One coil sits on each of a stator's twelve teeth; that makes 600,000 a year.

Datum: the stack's front face, z rearward, with the tooth along +X. The stack is 55 mm long. The tooth is 5.4 mm wide plus 0.25 mm of film each side, and the film stands 2.5 mm out at both ends. Beyond the film the wire rests on half-round plastic saddles, whose tops stand 5.45 mm off the stack. Wire may lie between x = 22.45 and 33.55, measured from the motor's axis. The next tooth, 30° on, carries the same coil, and a 2.0 mm winding needle must still pass between the two.

Four equal coils in series make a phase, and the peak torque needs at least 126 turns in a phase. The current is 5.1 A continuously and 15.3 A for 3 s. The winding may reach about 118 C.

Both ends go into 1.3 mm holes in a board whose rear face is at z = 70.6. The hole for the finish is at (32.4, 7.2); the hole for the start can go where the coil wants it. In front of the board, from z = 66.5 to 69, a plastic guide leads both ends through funnels, 4 mm wide in front and 1.2 mm from z = 68.4 on, in line with the board's holes; the turns must stay short of it.

The slot is a wedge, so the turns have to follow its shape. I lay 32 turns in four layers of 11, 9, 8 and 4, each nested in the one below. The upper layers keep to the outer, wider part of the slot. Between neighbouring coils this leaves a lane of 2.4 mm for the needle.

The wire is 0.9 mm copper with 0.03 of enamel. Eleven turns of the thickest wire of that grade just fill the radial room. At 5.1 A it carries 8 A/mm². A coil takes about 4.8 m, or 0.13 ohm cold, and loses some 4.7 W when hot.

The needle winds it in place. In front each turn runs flat across; the step to the next row is made behind the stack, where the layers are lifted apart to let wires cross.

The start rises straight from the innermost turn, at (22.95, −3.45). The finish steps outward in a smooth double bend to its hole. Both stand 1 mm through the board for soldering.

The part in CadQuery (millimetres):

```python
"""Coil. Enamelled wire, wound on its tooth; z = 0 is the front of the stack, and both tails rise through the connection board."""

import math
import cadquery as cq

SHEET, SHEETS, STACK_AT = 0.5, 110, 34.5
STACK_L = SHEET * SHEETS
TOOTH_W = 5.4
SLOT_FROM = 22.2
LINER_T = 0.25
LINER_OUT = 2.5
COPPER, ENAMEL, WIRE_ROOM, WIRE_PITCH, LAYER_PITCH = 0.9, 0.03, 1, 1.01, 0.88  # the thickest wire of its grade is 0.99; each layer nests in the one below
LAYER_LIFT, ROW_LIFT = 0.75, 0.2  # behind the stack, where the turns cross
LAYERS = ((0, 10), (9.5, 1.5), (3, 10), (9.5, 6.5))  # first and last row of each layer: 32 turns, which leave a lane of 2.4 for the winder's 2.0 needle
TAIL_OUT, TAIL_PLACE, TAIL_JOG_FROM, TAIL_BEND = 1, (32.4, 7.2), 7, 3
REAR_INSULATOR_H = 11.5
GUIDE_T = 2.5
BOARD_T = 1.6
GUIDE_AT = STACK_AT + STACK_L + REAR_INSULATOR_H
RING_BOARD_AT = GUIDE_AT + GUIDE_T


def coil_turns():
    """For each turn on the tooth on +X, in the order of winding: its radius, its half width, and where it begins its bend behind the stack."""
    rows = [(layer, first + math.copysign(k, last - first)) for layer, (first, last) in enumerate(LAYERS) for k in range(round(abs(last - first)) + 1)]
    steps = [1, *(abs(b - a) for (_, a), (_, b) in zip(rows, rows[1:]))]
    return [(SLOT_FROM + LINER_T + WIRE_ROOM / 2 + row * WIRE_PITCH, TOOTH_W / 2 + LINER_T + WIRE_ROOM / 2 + layer * LAYER_PITCH, STACK_L + LINER_OUT + layer * LAYER_LIFT + (step - 1) * ROW_LIFT)
            for (layer, row), step in zip(rows, steps)]


def coil_path():
    """Each turn lies flat in front of the stack and crosses to the next row behind it; the last tail steps out to the board's outer ring."""
    turns, tail = coil_turns(), RING_BOARD_AT - STACK_AT + BOARD_T + TAIL_OUT
    jog_from = STACK_L + TAIL_JOG_FROM
    rear = [tail, *[z for _, _, z in turns[1:]], jog_from]
    line, arc = cq.Edge.makeLine, cq.Edge.makeTangentArc
    up, down = cq.Vector(0, 0, 1), cq.Vector(0, 0, -1)
    edges = []
    for k, (u, v, _) in enumerate(turns):
        if k:
            edges.append(arc(cq.Vector(*turns[k - 1][:2], rear[k]), up, cq.Vector(u, -v, rear[k])))
        front_from, front_to = cq.Vector(u, -v, -LINER_OUT), cq.Vector(u, v, -LINER_OUT)
        edges += [
            line(cq.Vector(u, -v, rear[k]), front_from),
            arc(front_from, down, front_to),
            line(front_to, cq.Vector(u, v, rear[k + 1])),
        ]
    step = math.dist((u, v), TAIL_PLACE)
    start, end = cq.Vector(u, v, jog_from), cq.Vector(*TAIL_PLACE, jog_from + math.sqrt(step * (4 * TAIL_BEND - step)))
    middle = (start + end) * 0.5
    half = arc(start, up, middle)
    edges += [half, arc(middle, half.tangentAt(1), end), line(end, cq.Vector(*TAIL_PLACE, tail))]
    return cq.Wire.assembleEdges(edges)


path = coil_path()
result = (
    cq.Workplane("XY", origin=path.startPoint().toTuple())
    .circle(COPPER / 2 + ENAMEL)
    .sweep(path, transition="transformed")
)
```
